- Fixed upright of a two-stage lifting mast, one each side. Rollers of the moving stage run inside it.
- Datum: x back from the pallet's near end, y from the centreline, z from the ground.
- Rollers: 75.8 mm in diameter, 20 mm wide, axis at x 137, between y 351.6 and 371.6. Two per side, 450 mm apart; their axes travel from z 110 to z 1,979.
- Each roller presses forward or backward with up to 13 kN.
- The frame's side plate has its inner face at y 390.5 and reaches up to z 876.
- A foot plate carries the upright at z 70.
- A cross tie joins the two uprights at the top; its arms are welded to their backs from z 1,912 to z 2,013.6.
- The moving stage's cap comes down to z 2,030, and its own rail fills the space inside y 336.
- Greased, indoors. 300 a year.

The rollers need two parallel tracks joined by a back, which is a channel. Rolled mast channel is made for this: 107.95 mm deep, 50.8 mm wide, with 15.875 mm walls. Its inside is 76.2 mm, so the rollers have 0.4 mm of play.

The two roller forces make a couple of 13 kN x 450 mm = 5.85 kN m. The section modulus is about 74,800 mm³, so the rail bends at 78 MPa, low for S355. The thick flanges also carry the rollers' local pressure.

The channel's back lies flat on the side plate for welding, and its flange tips end at y 339.7, short of the moving rail.

Sawing to length is the only step. The rail runs from z 70 to z 2,013.6: past the upper roller's axis at full lift, and 16 mm below the cap when the mast is down. It has no holes; everything else is welded on.

CAD program (FreeCAD, mm):

```python
"""Outer rail. Here x = 0 is the rollers' axis, at x 137 in the mast, and y = 0 is 390.5 from the centreline, with +y toward it; z is from the ground."""

import FreeCAD as App
import Part
from FreeCAD import Vector

RAIL_DEEP = 107.95
RAIL_WIDE = 50.8
RAIL_WALL = 15.875
RAIL_FOOT = 70
TIE_Z = 1912
TIE_H = 101.6
RAIL_TOP = TIE_Z + TIE_H


def block(x0, x1, y0, y1, z0, z1):
    return Part.makeBox(x1 - x0, y1 - y0, z1 - z0, Vector(x0, y0, z0))


def channel(top):
    """Mast channel; its back lies on y = 0, and it opens toward +y."""
    outer = block(-RAIL_DEEP / 2, RAIL_DEEP / 2, 0, RAIL_WIDE, RAIL_FOOT, top)
    inner = block(RAIL_WALL - RAIL_DEEP / 2, RAIL_DEEP / 2 - RAIL_WALL, RAIL_WALL, RAIL_WIDE, RAIL_FOOT, top)
    return outer.cut(inner)


rail = channel(RAIL_TOP)

result = rail
Part.show(result)
```
